A painting robot's carriage runs between two parallel floor beams. This part holds the beams apart and stops them rolling. Heights are from the floor.

- At each end stands a flange 12 mm thick, 160 mm along the track and 50 mm high, centred at 139 mm. The flanges' inner faces are 544 mm apart.
- Each flange is held to its beam by two M12 socket screws, 67 mm either side of its middle. Their 18 mm heads must stay reachable.
- On the two end positions a switch cam, 60 mm along the track and 12 mm thick, lies on top, its middle 38 mm outward of the part's. Its upper face must be at 176 mm.
- Each beam puts in up to 150 N m of roll, plus 1 kN along the part.
- Damp booth with water-based overspray.
- 150 a year.

The part is a short strut that also sees bending, and it needs a flat top. Rectangular steel tube gives all of that from a saw cut, and S235 welds readily to the flanges.

I take 100 x 50 x 6 mm, lying flat and 544 mm long. Centred on the flanges its top is at 164 mm, so a 12 mm cam ends at 176 mm. The 100 mm width reaches 42 mm under the cam and leaves 8 mm to each screw head. With its rounded corners the section modulus is about 23,500 mm³, so 150 N m gives 6 MPa; stiffness and weld length matter more than strength here.

Welding a flange on each end shuts the tube. A 5 mm hole in the underside lets the hot air out, and it faces down so that overspray doesn't settle in it.

The part in CadQuery (millimetres):

```python
"""Cross tie. The origin is its centre, 139 mm above the floor; x runs along the part, y along the track and z up."""

import cadquery as cq

BEAM_X = 340
BEAM_W = 80
SPAN = 2 * BEAM_X - BEAM_W
TIE_W = 100
TIE_H = 50
TIE_WALL = 6
THIN_PLATE = 12
GUIDE_T = 16
GUIDE_FACE = SPAN / 2 - GUIDE_T
TIE_LENGTH = 2 * (GUIDE_FACE - THIN_PLATE)

tie = cq.Workplane("XY").box(TIE_LENGTH, TIE_W, TIE_H).edges("|X").fillet(2 * TIE_WALL)
bore = (
    cq.Workplane("XY")
    .box(TIE_LENGTH, TIE_W - 2 * TIE_WALL, TIE_H - 2 * TIE_WALL)
    .edges("|X")
    .fillet(TIE_WALL)
)
vent = cq.Workplane("XY", origin=(0, 0, -TIE_H / 2)).circle(5 / 2).extrude(TIE_WALL)  # vent

result = tie.cut(bore).cut(vent)
```
